A slotted crossbar, 40 mm wide and 12 thick, is clamped up against a link by a hand knob on an M6 stud, and this piece goes between bar and knob. The bar has a 6.6 mm slot in the middle and a 4.05 mm slot 13.5 mm to each side. Four fixed 4 mm pins from the link pass through the outer slots, at 4 mm to each side of the stud along the bar, and end 18 mm below the link. The knob presses through a thrust bearing 19 mm across with 3.8 kN. The bar must resist 12 N m of twist about the stud and must slide once the knob is half a turn loose. It belongs to a therapy robot; ten are made a year.

Friction under the link alone holds 0.2 x 3.8 kN x 12 mm = 9 N m, too little for 12. The pins would then catch the bar in its outer slots, but only after it has slipped through their play, 0.05 mm over 8 mm or 0.4°. To hold it short of that, the disc must grip the lower face as well, and it can only do so if it can't turn. Four 4.03 mm holes fit it on the link's pins, which doubles the grip to 18 N m.

I turn it from 6061-T6 bar and ream the pin holes on the mill. At 36 mm across it leaves 1.9 mm outside the holes and stays within the bar's width. It is 6 mm thick, so it ends level with the pins, 18 mm below the link, and nothing reaches the knob.

The slots take away much of the contact, but some 580 mm² remain, or 6.5 MPa. The middle hole is 6.6 mm, free on the stud, so the disc drops with the knob and lets the bar slide.

The model, in FreeCAD:

```python
"""Clamp disc."""

import FreeCAD as App
import Part
from FreeCAD import Vector

CLEAR = {2.5: 2.9, 3: 3.4, 4: 4.5, 5: 5.5, 6: 6.6, 8: 9}
GUIDE_Y = 13.5
GUIDE_X = 4  # two pins in each outer slot keep the crossbar square
DISC_D, DISC_T, DISC_HOLE = 36, 6, 4.03


def on_top(points, z):
    return [Vector(x, y, z) for x, y in points]


def bore(shape, places, d, depth):
    """Round holes from each place down along -z."""
    return shape.cut([Part.makeCylinder(d / 2, depth, p - Vector(0, 0, depth)) for p in places])


def sink(shape, places, d, width):
    """A 90 degree cone that opens a hole of d to this width."""
    depth = (width - d) / 2
    return shape.cut([Part.makeCone(d / 2, width / 2, depth, p - Vector(0, 0, depth)) for p in places])


def seat(shape, places, d, depth, lead):
    shape = bore(shape, places, d, depth)
    return sink(shape, places, d, d + 2 * lead)


DISC_HOLES = [(sx * GUIDE_X, sy * GUIDE_Y) for sx in (-1, 1) for sy in (-1, 1)]

disc = Part.makeCylinder(DISC_D / 2, DISC_T)
disc = bore(disc, [Vector(0, 0, DISC_T)], CLEAR[6], DISC_T)
disc = seat(disc, on_top(DISC_HOLES, DISC_T), DISC_HOLE, DISC_T, 0.3)

result = disc
Part.show(result)
```
